An upright at the outer side of the shoe links an exoskeleton's foot plate to its ankle pivot. Measure from the ankle axis, and outward from the foot plate's side face.

- Foot plate: M5 screws from inside, 48 and 66 mm below the axis, 30 mm fore and aft.
- Pivot: two flanged bushes, 14 mm outside and 8.5 long, one from each face; flanges 0.95 thick.
- The shank's face stands 19 mm out.
- A fixed 12 mm stop pin, 30 mm above the axis, reaches in to 7 mm from the foot plate's face. It must end the swing at 20° each way.
- Worst load: 98 N m against that stop.
- Thin sensor leads come out of the sole 74 to 82 mm below the axis, through an opening 12 to 26 mm forward of it, and must climb the outer side, protected and clipped.
- The floor is 90 mm below the axis.
- Knocks, wet floors; 200 a year.

The stop decides the upper end: 98 N m at 30 mm is 3.3 kN. An arc slot 12.5 mm wide and 12 deep takes the pin over 11 mm of its length, so the bearing pressure is about 25 MPa. The slot is blind and keeps a 6 mm floor.

I mill the piece from 7075 plate, 126 by 78 mm, and have it anodised, because bare 7075 corrodes on wet floors. It is 18 mm thick, the most that fits under the shank with a bush flange between. Through the bore the bending stress is only about 11 MPa, so two pockets beside the bore, open toward the shoe, leave a 3 mm skin and save weight.

The leads pass through a window near the sole and lie in a recess 11 mm deep on the outer face, with M3 holes for a clip. On both sides of the recess a full-thickness column, 15 mm wide, carries the M5 threads. The lower edge stays 5 mm off the floor.

The model, in build123d:

```python
"""Stirrup. Origin on the ankle axis, X up, Z outward; the foot plate's side face lies at z = 5."""

import functools
import math
from build123d import *

def pairs(xs, y):
    """A point on each side of the middle at every x."""
    return [(x, s * y) for x in xs for s in (1, -1)]


LEFT, RIGHT = 1, -1
SIDES = {LEFT: "left", RIGHT: "right"}
ANKLE_RANGE = 20
ANKLE_HEIGHT = 90
LEAD_IN = 0.4
PRESS = 0.03
HOUSING_SKIN = 3
LID_TAIL = 24
STIRRUP_Z, STIRRUP_HEAD, STIRRUP_HALF, STIRRUP_FOOT = (5, 23), (41, 28, 24), 39, 5
BUSH_D = 14
ANKLE_STOP_R, STOP_D, STOP_L, STOP_SEAT, STOP_SLOT = 30, 12, 26, 14, 12.5
SOLE_T = 3
PLATE_T = 5
FLANGE_SCREWS = pairs((24, 42), 30)
STIRRUP_RECESS = 12
STIRRUP_CLIPS = pairs((-45,), 8)


def course(corners, closed=False):
    """Straights and bends through corners (x, y) or (x, y, radius); each is (start, heading, length, turn)."""
    points, spans, ends = [Vector(c[0], c[1]) for c in corners], [], []
    for k, (corner, point) in enumerate(zip(corners, points)):
        if len(corner) == 2:
            ends.append((point, point, 0, 0))
            continue
        come, go = (point - points[k - 1]).normalized(), (points[(k + 1) % len(points)] - point).normalized()
        turn = math.atan2(come.cross(go).Z, come.dot(go))
        back = corner[2] * math.tan(abs(turn) / 2)
        ends.append((point - come * back, point + go * back, corner[2] * abs(turn), turn))
    for k in range(len(points) - (not closed)):
        after = (k + 1) % len(points)
        heading = math.atan2(points[after].Y - points[k].Y, points[after].X - points[k].X)
        spans += [(ends[k][1], heading, (ends[after][0] - ends[k][1]).length, 0), (ends[after][0], heading, *ends[after][2:])]
    return [span for span in spans if span[2] > 1e-6]


def along(span, s):
    """Point and heading at s along a straight or bend."""
    start, heading, length, turn = span
    turned_by = turn * s / length
    chord = 2 * length / turn * math.sin(turned_by / 2) if turn else s
    return start + Vector(math.cos(heading + turned_by / 2), math.sin(heading + turned_by / 2)) * chord, heading + turned_by


def edge_of(span):
    start, middle, end = (along(span, f * span[2])[0] for f in (0, 0.5, 1))
    return Edge.make_three_point_arc(start, middle, end) if span[3] else Edge.make_line(start, end)


def outline(corners):
    """A closed sketch through corners (x, y) or (x, y, radius)."""
    with BuildSketch() as sketch:
        with BuildLine():
            add([edge_of(span) for span in course(corners, closed=True)])
        make_face()
    return sketch.sketch


def box(x0, x1, y0, y1, r=0):
    """The corners of a rectangle, rounded by r."""
    return [(x, y, r) if r else (x, y) for x, y in ((x0, y0), (x1, y0), (x1, y1), (x0, y1))]


def both_sides(half):
    """Corners on the +Y side, with their mirror images."""
    return [*half, *((c[0], -c[1], *c[2:]) for c in reversed(half))]


def rect(x0, x1, half, r=0):
    return outline(box(x0, x1, -half, half, r))


def oblong(x, length, width, y=0):
    return outline(box(x - length / 2, x + length / 2, y - width / 2, y + width / 2, width / 2))


def arc_slot(radius, middle, reach, width):
    with BuildSketch() as sketch:
        with BuildLine(mode=Mode.PRIVATE) as path:
            CenterArc((0, 0), radius, middle - reach, 2 * reach)
        SlotArc(path.edges()[0], width)
    return sketch.sketch


def stop_arc(radius, swing, pin, width):
    """The slot in which a pin swings so far to each side of +X."""
    return arc_slot(radius, 0, swing - math.degrees((width - pin) / 2 / radius), width)


def pad(sketch, z0, z1, on=Plane.XY, mode=Mode.ADD):
    extrude(on.offset(z0) * sketch, z1 - z0, dir=on.z_dir, mode=mode)


def pocket(sketch, z0, z1, on=Plane.XY):
    pad(sketch, z0, z1, on, Mode.SUBTRACT)


def turned(profile, points=((0, 0),), on=Plane.XY, mode=Mode.ADD):
    """A half section (r, z), revolved at each of the points."""
    with BuildPart() as one:
        revolve(Plane.XZ * outline(profile), Axis.Z)
    add([on.location * Pos(*point) * one.part for point in points], mode=mode)


def bosses(points, d, z0, z1, on=Plane.XY, mode=Mode.ADD):
    turned(box(0, d / 2, z0, z1), points, on, mode)


def holes(points, d, z0, z1, on=Plane.XY):
    bosses(points, d, z0, z1, on, Mode.SUBTRACT)


def seats(points, d, mouth, floor, on=Plane.XY, lead=LEAD_IN):
    """Bores with a 45 degree lead-in at the mouth."""
    turned([(0, mouth), (d / 2 + lead, mouth), (d / 2, mouth + math.copysign(lead, floor - mouth)), (d / 2, floor), (0, floor)], points, on, Mode.SUBTRACT)


AXIS = [(0, 0)]
STIRRUP_SCREWS = [(z - ANKLE_HEIGHT, y) for z, y in FLANGE_SCREWS]


@functools.cache
def make_stirrup():
    inner, outer = STIRRUP_Z
    bottom, sill = STIRRUP_FOOT - ANKLE_HEIGHT, SOLE_T + PLATE_T - ANKLE_HEIGHT
    with BuildPart() as stirrup:
        pad(outline(both_sides([(bottom, STIRRUP_HALF, 8), (-36, STIRRUP_HALF, 30), STIRRUP_HEAD])), inner, outer)
        seats(AXIS, BUSH_D, outer, inner + 5)
        seats(AXIS, BUSH_D, inner, outer - 5)
        pocket(stop_arc(ANKLE_STOP_R, ANKLE_RANGE, STOP_D + PRESS, STOP_SLOT), LID_TAIL + STOP_SEAT - STOP_L - 1, outer)
        holes(STIRRUP_SCREWS, 5, inner, outer)
        # Pockets toward the shoe save weight
        for s in SIDES:
            pocket(oblong(0, 30, 13, s * 20), inner, outer - HOUSING_SKIN)
        # The sensors' wires lie in a recess and pass through to the sole
        pocket(rect(sill, -20, 24, 4.5), STIRRUP_RECESS, outer)
        holes(STIRRUP_CLIPS, 3, inner, STIRRUP_RECESS)
        pocket(rect(sill, sill + 26, 24, 4.5), inner, outer)
    return stirrup.part


result = make_stirrup()
```
